Two scrubbing rollers of a pool robot lie end to end, and their inner ends turn on one steel pin. Design the bracket that carries this pin. Datum: roller axis, midway between the rollers; x rearward, y up, z along the axis, mm.

- Pin: 6 across, 40 long, centred.
- Roller ends begin at z ±3. The brushes sweep a radius of 48.3 from z ±5 outward.
- Chassis bulkhead: a nearly upright wall, its face at x 66 at the axis' height, with 3.9 holes at y 2 and y 30, reached from behind.
- Two ribs stand on the bulkhead; keep within z ±23 there.
- Load: 80 N on the pin, rearward or upward, when the robot pushes against a wall at full torque.
- Chlorinated water and grit.
- One per robot, 20,000 a year.

Only 6 mm is free between the roller ends, so the bracket is a flat web, 3 mm thick, standing across the axis. A 12 mm boss widens it to 5.4 mm at the pin and leaves 0.3 mm to each roller.

The web grows toward the bulkhead, because an upward 80 N bends it most there: 80 x 66 = 5.3 N m on a section 3 x 48 mm gives 4.6 MPa. Glass-filled PP carries that easily and doesn't mind chlorine.

Behind the brushes' sweep there is room again, so the web ends in a foot 20 mm wide and 48 mm tall that keeps it from tipping sideways. Two screw bosses reach 14 mm forward from the bulkhead and end at x 52, 3.7 mm clear of the fins. They take 3.5 mm tapping screws from behind the bulkhead.

The mould parts through the web, and one slide cores both screw holes.

The wall leans rearward by 0.55° toward its top, so the foot's back is one flat face, 20 mm wide, that leans with it. With an upright back, the tightened screws would tip the bracket and lift the pin by 66 x tan 0.55° = 0.6 mm. The slide for the screw holes forms the back without draft; draft from the mould's halves would set the foot's side edges 0.1 mm further from the wall than its middle.

The model, in build123d:

```python
"""Brush support."""

import math
from functools import cache
from build123d import *

ADD, CUT = Mode.ADD, Mode.SUBTRACT
SIDES = (-1, 1)
DRAFT = 1
DEEP_DRAFT = 0.55
PILOT = {2.9: 2.4, 3.5: 2.9, 4.2: 3.5}  # core holes for ISO 7049 tapping screws
AXLE_Z = 90
BRUSH_Y = -197
BRUSH_Z = 48
BRUSH_X = 5
SUPPORT_SCREWS_Z = (50, 78)
DECK_R = 76
FLOOR_Z = AXLE_Z - DECK_R
BULKHEAD_Y = -129
BULKHEAD_T = 4.4


def lean(height, angle=DRAFT):
    return abs(height) * math.tan(math.radians(angle))


def level(points, z):
    return [(p[0], p[1], z) for p in points]


def boss(at, d, h, draft=DRAFT, mode=ADD):
    """Round, d at its root and drawn in by the draft; a negative h grows downward."""
    how = dict(align=(Align.CENTER, Align.CENTER, Align.MIN), rotation=(0 if h > 0 else 180, 0, 0), mode=mode)
    with Locations(*at):
        if draft:
            Cone(d / 2, d / 2 - lean(h, draft), abs(h), **how)
        else:
            Cylinder(d / 2, abs(h), **how)


def bore(at, d, h, draft=0):
    boss(at, d, h, draft, CUT)


def pilot(at, screw, h):
    """The core hole for a tapping screw, from its mouth."""
    bore(at, PILOT[screw], h, DEEP_DRAFT)


def pad(at, w, l, h, r=0, draft=DRAFT, mode=ADD):
    """Oblong, w by l at its root with corners r, and drawn in by the draft."""
    with BuildSketch(mode=Mode.PRIVATE) as plan:
        RectangleRounded(w, l, r) if r else Rectangle(w, l)
    block = extrude(plan.sketch, amount=abs(h), taper=draft, mode=Mode.PRIVATE)
    with Locations(*at):
        add(block, rotation=(0 if h > 0 else 180, 0, 0), mode=mode)


AXIS = [(0, 0, 0)]


def bulkhead_y(z, way):
    return BULKHEAD_Y + way * (BULKHEAD_T / 2 - lean(z - FLOOR_Z, DEEP_DRAFT))


@cache
def make_brush_support():
    """Its Z runs along the brush axis, its X rearward."""
    tail = bulkhead_y(BRUSH_Z, -1) - BRUSH_Y - 0.1
    screws = [Location((tail + 1, z - BRUSH_Z, 0), (0, -90, 0)) for z in SUPPORT_SCREWS_Z]  # from behind the back, which is cut last
    with BuildPart() as support:
        with BuildSketch():
            Circle(14)
            Polygon((0, -14), (tail - 1, -8), (tail - 1, 40), (tail - 18, 38), (-7, 12), align=None)
        extrude(amount=1.5, both=True)
        for way in SIDES:
            boss(AXIS, 12, way * (BRUSH_X - 2.3), 0)
            pad([(tail - 1, 16, 0)], 4, 48, way * 10, 0, DEEP_DRAFT)
        boss(screws, 7.6, 15, 0)
        pilot(screws, 3.5, 15)
        bore(level(AXIS, -5), 6.15, 10)
        split(bisect_by=Plane((tail, 0, 0), z_dir=(1, -lean(1, DEEP_DRAFT), 0)), keep=Keep.BOTTOM)  # the flat back leans with the bulkhead
    return support.part


result = make_brush_support()
```
